Between a robot's tool flange and its vacuum gripper sits a plate that carries two cross beams, 40 mm wide, at 100 mm either side of the flange's axis; each beam is held from below by two M8 screws 110 mm apart. The flange has twelve M12 threads on a 125 mm circle, an 80 mm centring bore 8 mm deep and a 10 mm pin on the same circle, 15° from one of the threads. An air hose and a cable come down the axis through a gland with an M32 x 1.5 thread. Gripper and carton weigh 50 kg and are swung with 15 m/s². The yearly need is 400.

The forces are small: 50 x 15 = 750 N sideways and 490 N of weight. So the interfaces set the sizes, and light 6061-T6 is enough. It also leaves more of the arm's payload for the load.

The plate is 240 mm long, which reaches the outer edges of both beams, and 146 mm wide, which just covers the heads of the M12 screws. Its 16 mm thickness gives the M8 threads two diameters.

A spigot 79.9 mm across and 4 mm high centres it in the flange, and a reamed 10 mm hole takes the pin, so the gripper returns to the same angle after a change. The gland's thread goes through the middle.

The face round the spigot, the bore and all the holes are machined in one set-up, which keeps them true to each other. Then the plate is tumbled and anodised. The layer narrows the pin hole by about 0.01 mm, and a pin to m6 is itself up to 0.015 mm over 10 mm, so the hole as drawn, at 10 mm, would bind. It must be reamed to 10.04 mm instead, which leaves 0.015 mm of play on the thickest pin.

The part in FreeCAD (millimetres):

```python
"""Adapter plate."""

import math
import FreeCAD as App
import Part
from FreeCAD import Vector

CLEAR = {3: 3.4, 4: 4.5, 5: 5.5, 6: 6.6, 8: 9, 10: 11, 12: 13.5, 16: 17.5, 20: 21, 24: 25}
FLANGE_BORE = 80
FLANGE_PIN = 10
TOOL_RING = (125, 12, 0)  # circle, count, start
CORNERS = [(1, 1), (-1, 1), (-1, -1), (1, -1)]


def polar(radius, angle, centre=(0, 0)):
    return centre[0] + radius * math.cos(math.radians(angle)), centre[1] + radius * math.sin(math.radians(angle))


def grid(w, h):
    return [(i * w / 2, j * h / 2) for i, j in CORNERS]


def spots(ring):
    circle, count, start = ring
    return [polar(circle / 2, start + k * 360 / count) for k in range(count)]


def cutters(places, d, depth, top=0):
    """What a machined feature takes away."""
    return [Part.makeCylinder(d / 2, depth, Vector(x, y, top - depth)) for x, y in places]


TOOL_SCREWS = spots(TOOL_RING)
TOOL_PIN = [polar(TOOL_RING[0] / 2, 15)]
ADAPTER_W, ADAPTER_L, ADAPTER_T, ADAPTER_SPIGOT, ADAPTER_PILOT = 146, 240, 16, 4, FLANGE_BORE - 0.1
ADAPTER_WAY = cutters([(0, 0)], 32, ADAPTER_T + ADAPTER_SPIGOT, ADAPTER_SPIGOT)  # hose gland
BEAM_Y = 100
ADAPTER_HOLES = cutters(TOOL_SCREWS, CLEAR[12], ADAPTER_T)  # tool screws
ADAPTER_PIN = cutters([(x, -y) for x, y in TOOL_PIN], FLANGE_PIN, ADAPTER_T)  # tool pin
BEAM_THREADS = cutters(grid(110, 2 * BEAM_Y), 8, ADAPTER_T)  # beam screws

plate = Part.makeBox(ADAPTER_W, ADAPTER_L, ADAPTER_T, Vector(-ADAPTER_W / 2, -ADAPTER_L / 2, -ADAPTER_T))
plate = plate.fuse(Part.makeCylinder(ADAPTER_PILOT / 2, ADAPTER_SPIGOT)).removeSplitter()
plate = plate.cut(ADAPTER_WAY + ADAPTER_HOLES + ADAPTER_PIN + BEAM_THREADS).removeSplitter()

result = plate
Part.show(result)
```
